Each end of a shaded-pole motor needs a support that holds a 626 ball bearing (19 × 6 mm) true to the stator, with 0.35 mm of air round the rotor. Outwards from the stack's end, the rotor's 29.6 mm end ring reaches 5 mm and copper loops 5.1 mm; the bearing's outer face lies at 14 mm in front and 12.4 mm at the rear, under a 50 N wave washer; in front, a 15 mm hub turns from 17 mm, its 9 mm end meeting the bearing, and frame guides take a 24 mm nose. The stack has, 26 mm either side of the axis, 4.3 mm screw holes at heights 0 and ±11 mm and 3.06 mm locating holes at 5.5 mm; 10 mm frame posts end 3 mm from it, the winding starts 23.7 mm above the axis, and we need 40,000 a year.

With 0.35 mm of air round the rotor, the bearing must be placed from the stator itself. Two cast pegs enter the stack's locating holes, and the bearing seat is milled and bored after casting. The pegs mirror each other, so one part fits both ends.

The support bridges the two magnetic poles. Steel there would lead flux past the rotor; die-cast A380 aluminium does not, and 40,000 a year pays for the die.

The bridge stands 6.5 mm off the stack, which clears the end ring by 1.5 mm and the copper loops by 1.4 mm. Its 2.5 mm roof spans 35 mm; the washer's 50 N gives 50 × 35 / 4 = 440 N·mm on 32 mm³, or 14 MPa.

The bearing goes in from the stack side against a 2 mm lip, whose 14 mm hole lets the hub's end through. The boss ends 1 mm short of the turning hub, and the guides centre its outside.

The model, in CadQuery:

```python
"""Bearing bracket."""

import cadquery as cq

BOLT_X = 26
BOLT_Y = 11
BOLT_HOLE = 4.3
PEG_D = 3
BRIDGE_L, BRIDGE_W, BRIDGE_SPAN, BRIDGE_FOOT, BRIDGE_ROOM, BRIDGE_WALL, SEAT_FLOOR, BRIDGE_H = 62, 31, 35, 3, 6.5, 2.5, 14, 16
BEARING_D = 19
BRIDGE_BOSS_R = BEARING_D / 2 + BRIDGE_WALL
BOLTS = [(x, y) for x in (-BOLT_X, BOLT_X) for y in (-BOLT_Y, BOLT_Y)]
TIES = [(x, 0) for x in (-BOLT_X, BOLT_X)]
PEGS = [(x, BOLT_Y / 2) for x in (-BOLT_X, BOLT_X)]


def mirrored(side):
    return side + [(-x, z) for x, z in side[::-1]]


def bridge_underside(reach):
    """All that lies under the bearing bracket."""
    side = [(BRIDGE_SPAN / 2 - 0.5, BRIDGE_ROOM), (BRIDGE_SPAN / 2, 0), (reach, 0), (reach, -reach)]
    return (
        cq.Workplane("XZ", origin=(0, reach, 0))
        .polyline(mirrored(side)).close()
        .extrude(2 * reach)
        .edges("|Y and >Z").fillet(1)
    )


leg, roof = BRIDGE_SPAN / 2 + BRIDGE_WALL, BRIDGE_ROOM + BRIDGE_WALL
side = [(BRIDGE_L, 0), (BRIDGE_L, BRIDGE_FOOT), (leg + 0.2, BRIDGE_FOOT), (leg - 0.2, roof)]
profile = (
    cq.Workplane("XZ", origin=(0, BRIDGE_W, 0))
    .polyline(mirrored(side)).close()
    .extrude(2 * BRIDGE_W)
    .edges("|Y and >Z").fillet(2)
    .edges(cq.selectors.BoxSelector((-leg - 1, -1, BRIDGE_FOOT - 0.1), (leg + 1, 1, BRIDGE_FOOT + 0.1)))
    .fillet(0.8)
)
boss = (
    cq.Workplane("XZ")
    .polyline([(0, BRIDGE_ROOM), (BRIDGE_BOSS_R + 0.2, BRIDGE_ROOM), (BRIDGE_BOSS_R - 0.2, BRIDGE_H), (0, BRIDGE_H)])
    .close()
    .revolve(360, (0, 0), (0, 1))
    .edges(">Z").fillet(1.5)
)
bridge = (
    cq.Workplane("XY")
    .placeSketch(cq.Sketch().rect(BRIDGE_L, BRIDGE_W).vertices().fillet(5))
    .extrude(roof, taper=2)
    .intersect(profile)
    .cut(bridge_underside(BRIDGE_L))
    .union(boss)
    .edges(cq.selectors.BoxSelector((-1, -1, roof - 0.1), (1, 1, roof + 0.1)))
    .fillet(0.8)
)
bridge = (
    bridge
    .cut(cq.Workplane("XY").circle(BEARING_D / 2).extrude(SEAT_FLOOR))  # housing seat 626
    .cut(cq.Workplane("XY").circle(BEARING_D / 2 - 2.5).extrude(BRIDGE_H + 1))
    .cut(cq.Workplane("XY").pushPoints(BOLTS + TIES).circle(BOLT_HOLE / 2).extrude(BRIDGE_H))
)

# pegs centre it on the stack
peg = cq.Solid.makeCone(PEG_D / 2 - 0.1, PEG_D / 2, 2, cq.Vector(0, 0, -2))
bridge = bridge.union(cq.Workplane("XY").pushPoints(PEGS).eachpoint(lambda loc: peg.moved(loc)))

result = bridge
```
